- Cross member in the welded steel base of a motion platform. It ties an inner runner to the base's edge tube and holds up the deck.
- Datum: the runner's face at x = 0, the floor at z = 0. The edge tube's face is at x = 522 mm. Both neighbours are 60 mm high and are welded to this part.
- A 3 mm deck sheet lies at z = 60 mm.
- On two of the seven, a leg's seat rests on the top from x = 432 mm to the end. It brings 6 kN in service and up to 28.8 kN if a drive stalls, up or down, along a line at x = 405 mm. Take both ends as supported and the floor as not touching.
- Painted with the base; dry indoor use.
- 140 a year.

The worst case is 28.8 kN at x = 405 mm. The runner's end takes 28.8 × 117 / 522 = 6.5 kN, which bends the tube at the seat's edge with 6.5 × 432 = 2,800 N·m. A 60 × 60 × 3 hollow section has a modulus of about 12,000 mm³, so it sees roughly 230 MPa. That is about the yield of S235, but only in a stall; service gives under 50 MPa. The section also fills the 60 mm between floor and deck exactly, so no packing is needed.

The part is sawn square at 522 mm, and both ends butt flat against their neighbours. Those two welds close the tube, so a 5 mm vent in the middle of the bottom wall lets the welding gases out. On the underside it stays out of sight. All seven are the same piece, although only two carry a seat; one saw setting is worth more than a lighter tube for the rest.

CAD program (FreeCAD, mm):

```python
"""Bearer."""

import FreeCAD as App
import Part
from FreeCAD import Vector

TRAY_X = 950  # half length
FOOT = 60  # hollow section 60 x 60
TUBE_WALL, TUBE_R, VENT = 3, 5, 5  # every closed run of tube has a vent
FORK_GAP = 308  # half the passage for a lift truck
BEARER_X = FORK_GAP + FOOT

width, height, length = FOOT, FOOT, TRAY_X - FOOT - BEARER_X


def rounded_bar(width, height, radius, corner):
    bar = Part.makeBox(length, width, height, corner)
    edges = [e for e in bar.Edges if e.BoundBox.XLength > length / 2]
    return bar.makeFillet(radius, edges)


outside = rounded_bar(width, height, TUBE_R, Vector(0, -width, 0))
inside = rounded_bar(
    width - 2 * TUBE_WALL,
    height - 2 * TUBE_WALL,
    TUBE_R - TUBE_WALL,
    Vector(0, -width + TUBE_WALL, TUBE_WALL),
)
tube = outside.cut(inside)

vent = Part.makeCylinder(VENT / 2, 2 * TUBE_WALL + 2, Vector(length / 2, -width / 2, -TUBE_WALL - 1))
tube = tube.cut(vent)

result = tube
Part.show(result)
```
